- Floor track for one side of a travelling welding portal. Two equal lengths butt end to end into an 8.8 m line.
- Datum: centreline and top face.
- Two rails, 34 wide, at ±95; M8 screws at 80 pitch, running on across the joint.
- Rack, 29 wide, from +29 (tooth tips, facing the centreline) to +58 (back); M8 screws at +46, 100 pitch.
- A 70 mm pinion runs on the centreline, 2 mm above the top face.
- End stop at the outer end: two M16 at ±25, 40 from the end.
- Conductor rail along the edge at +130: M5 at 550 pitch, 19.5 below the top face.
- Load: about 1.7 t on four blocks; 4.5 kN along the rack; 14 kN on an end stop, 80 above the track.
- Concrete floor, up to 10 mm out of level; M16 anchors.
- 48 a year.

The track has to be straight and level on a floor that is neither. I saw each 4,400 mm length from 260 x 40 S235 flat and grind the top, which leaves 39.5 mm. That depth holds 16 mm of M8 thread under rails and rack, and 24 mm of M16 under the stops.

Five pairs of M10 jack screws at ±121 lift the edges, just outside the rails. Ten M16 anchors pull down against them, and grout fills the gap. The anchors sit at −52 and +4, between the inner rail and the rack's teeth. Their heads are countersunk, because the pinion passes only 2 mm above those at +4.

Reamed holes take 8 mm pins that touch the outer rail's side and the rack's back, so both are set without measuring. Two more dowel holes in each end face line up the joint.

CAD program (build123d, mm):

```python
"""Track. z = 0 is its underside, so the top face lies at z = 39.5; x is measured from the centreline, y from the middle of the length."""

import math
from types import SimpleNamespace as Sizes
from typing import NamedTuple
from build123d import *

PX = (1, 0, 0)
PY = (0, 1, 0)
PZ = (0, 0, 1)
BOTH = (-1, 1)
UP = (Align.CENTER, Align.CENTER, Align.MIN)
PITCH = {2.5: 0.45, 3: 0.5, 4: 0.7, 5: 0.8, 6: 1, 8: 1.25, 10: 1.5, 12: 1.75, 16: 2, 20: 2.5}  # ISO 261
TAP_DRILL = {2.5: 2.05, 3: 2.5, 4: 3.3, 5: 4.2, 6: 5, 8: 6.8, 10: 8.5, 12: 10.2, 16: 14, 20: 17.5}
CLEAR = {2.5: 2.9, 3: 3.4, 4: 4.5, 5: 5.5, 6: 6.6, 8: 9, 10: 11, 12: 13.5, 16: 17.5, 20: 22}  # ISO 273
LEAD_IN = 0.5


class Holes(NamedTuple):
    """Like holes, by their mouths and the way these face. kind: drill, ream or flat (a counterbore); thread: tapped so deep; fine: its pitch, if not coarse; sink: countersunk so wide."""
    at: list
    out: tuple
    d: float
    depth: float
    kind: str = "drill"
    thread: float = 0
    fine: float = 0
    sink: float = 0


class Bore(NamedTuple):
    """A milled round face, pocket or seat, by the middle of its floor. cored: the diameter that is open before; fit: H7 with a lead-in."""
    at: tuple
    out: tuple
    d: float
    depth: float
    cored: float = 0
    fit: bool = False


class Flat(NamedTuple):
    """A milled face, by the middle of its floor; its length lies along x."""
    at: tuple
    out: tuple
    length: float
    width: float
    depth: float


class Slots(NamedTuple):
    """Like slots with round ends, by their mouths and the way these face; their length lies along x of that face."""
    at: list
    out: tuple
    width: float
    length: float
    depth: float


def facing(at, out):
    """The place at a point whose z looks along out."""
    return Location(Plane(origin=at, x_dir=PY if out[0] else PX, z_dir=out))


def grid(xs, ys, z):
    return [(x, y, z) for x in xs for y in ys]


def row(pitch, count, middle=0):
    return [middle + pitch * (k - (count - 1) / 2) for k in range(count)]


def tapped(at, out, m, thread):
    return Holes(at, out, m, thread + 2 * PITCH[m], thread=thread)


def tapped_through(at, out, m, wall):
    return tapped(at, out, m, wall + 2 * PITCH[m] + 0.5)


TRACK_W, TRACK_H = 260, 39.5  # a flat of 40, ground on top
TRACK_L = 4400
RAIL_X = 95
RAIL_PITCH = 80
RAIL_35 = Sizes(length=2 * TRACK_L, w=34, h=29, waist=25, top=55, gap=7.5, block_w=70, block_l=112.4, steel_l=80, holes=50, deep=12)  # ISO 12090 size 35
RAIL_30 = Sizes(length=3520, w=28, h=26, waist=20.5, top=45, gap=6, block_w=60, block_l=97.4, steel_l=70, holes=40, deep=10)  # ISO 12090 size 30
RACK_CP = 10
RACK_W = 29
RACK_PITCH = 100
RACK_HOLE = 14
RACK_MODULE = RACK_CP / math.pi
TRAVEL = Sizes(rack=8400, teeth=20, motor=130, motor_l=175, range=(-2050, 4450))
TRAVERSE = Sizes(rack=2500, teeth=24, motor=100, motor_l=150, range=(-920, 1340))
STOP_L = 80
STOP_BOLTS = 50
RETURN_RAIL = Sizes(t=8, z=(5, 35), pitch=550, shroud=3, cup=13, play=8)  # on the outer side of the left track
ANCHOR_PITCH, ANCHOR_X, ANCHOR_D, ANCHOR_HEAD = 880, (-52, 4), 16, 32  # for countersunk anchors, which the site supplies to suit its floor
JACK_X = 121
DATUM_H, SPLICE = 6, 200  # datum pins beside the outer rail and the rack, dowels across the joint
FOOT_T = 49
CARRIAGE_T = 49
DOWEL_L = {3: 10, 6: 12, 8: 20}


def turned(outline):
    """A solid of revolution about z from (radius, z) corners."""
    with BuildPart() as solid:
        with BuildSketch(Plane.XZ):
            with BuildLine():
                Polyline(*outline, close=True)
            make_face()
        revolve(axis=Axis.Z)
    return solid.part


def block(xs, ys, zs, corner=0):
    """A box between two values on each axis; corner rounds its upright edges."""
    with BuildPart() as box:
        with Locations((sum(xs) / 2, sum(ys) / 2, sum(zs) / 2)):
            Box(*(abs(b - a) for a, b in (xs, ys, zs)))
        if corner:
            fillet(box.edges().filter_by(Axis.Z), corner)
    return box.part


def oblong(width, length, depth):
    with BuildPart() as slot:
        with BuildSketch():
            SlotOverall(length, width)
        extrude(amount=-depth)
    return slot.part


def cutters(feature):
    """What the tools take away for a group of holes or slots, a bore or a flat."""
    if isinstance(feature, Slots):
        slot = oblong(feature.width, feature.length, feature.depth)
        return [facing(at, feature.out) * slot for at in feature.at]
    if isinstance(feature, Flat):
        return [facing(feature.at, feature.out) * block(row(feature.length, 2), row(feature.width, 2), (0, feature.depth))]
    r, depth = feature.d / 2, feature.depth
    if isinstance(feature, Bore):
        mouth = [(r, depth - LEAD_IN), (r + LEAD_IN, depth)] if feature.fit else [(r, depth)]
        return [facing(feature.at, feature.out) * turned([(0, 0), (r, 0), *mouth, (0, depth)])]
    core = (feature.d - feature.fine if feature.fine else TAP_DRILL[feature.d]) / 2 if feature.thread else r
    thread = [(r, -feature.thread), (core, -feature.thread)] if feature.thread else []
    tip = 0 if feature.kind == "flat" else 0.6 * core
    mouth = [(feature.sink / 2, 0), (r, r - feature.sink / 2)] if feature.sink else [(r, 0)]
    drill = turned([(0, 0), *mouth, *thread, (core, -depth), (0, -depth - tip)])
    return [facing(at, feature.out) * drill for at in feature.at]


def machine(*features):
    """Cuts the features into the piece that is being built."""
    for feature in features:
        add(cutters(feature), mode=Mode.SUBTRACT)


def pinion_r(axis):
    return RACK_MODULE * axis.teeth / 2


TRAVEL.drop, TRAVERSE.drop = FOOT_T + RAIL_35.top - 2, CARRIAGE_T + RAIL_30.top - 2  # from the gearbox's seat to the shaft's end


def return_threads(length):
    return tapped(grid([TRACK_W / 2], row(RETURN_RAIL.pitch, length // RETURN_RAIL.pitch), sum(RETURN_RAIL.z) / 2), PX, 5, 12)


RACK_X = pinion_r(TRAVEL)
STATIONS = row(ANCHOR_PITCH, TRACK_L // ANCHOR_PITCH)
ANCHOR_HOLES = Holes(grid(ANCHOR_X, STATIONS, TRACK_H), PZ, CLEAR[ANCHOR_D], TRACK_H, sink=ANCHOR_HEAD)
JACK_THREADS = tapped_through(grid(row(2 * JACK_X, 2), STATIONS, TRACK_H), PZ, 10, TRACK_H)
DATUM_HOLES = Holes(grid([RAIL_X - RAIL_35.w / 2 - 4, RACK_X - RACK_MODULE + RACK_W + 4], STATIONS, TRACK_H), PZ, 8, DOWEL_L[8] - DATUM_H + 2, "ream")
SPLICE_HOLES = [Holes(grid(row(SPLICE, 2), [end * TRACK_L / 2], 12), (0, end, 0), 8, DOWEL_L[8] / 2 + 2, "ream") for end in BOTH]
TRACK_CUTS = [tapped(grid(row(2 * RAIL_X, 2), row(RAIL_PITCH, TRACK_L // RAIL_PITCH), TRACK_H), PZ, 8, 16),
              tapped(grid([RACK_X + RACK_HOLE], row(RACK_PITCH, TRACK_L // RACK_PITCH), TRACK_H), PZ, 8, 16),
              tapped(grid(row(STOP_BOLTS, 2), row(TRACK_L - STOP_L, 2), TRACK_H), PZ, 16, 24), return_threads(TRACK_L),
              ANCHOR_HOLES, JACK_THREADS, DATUM_HOLES, *SPLICE_HOLES]

with BuildPart() as track:
    Box(TRACK_W, TRACK_L, TRACK_H, align=UP)
    machine(*TRACK_CUTS)

result = track.part
```
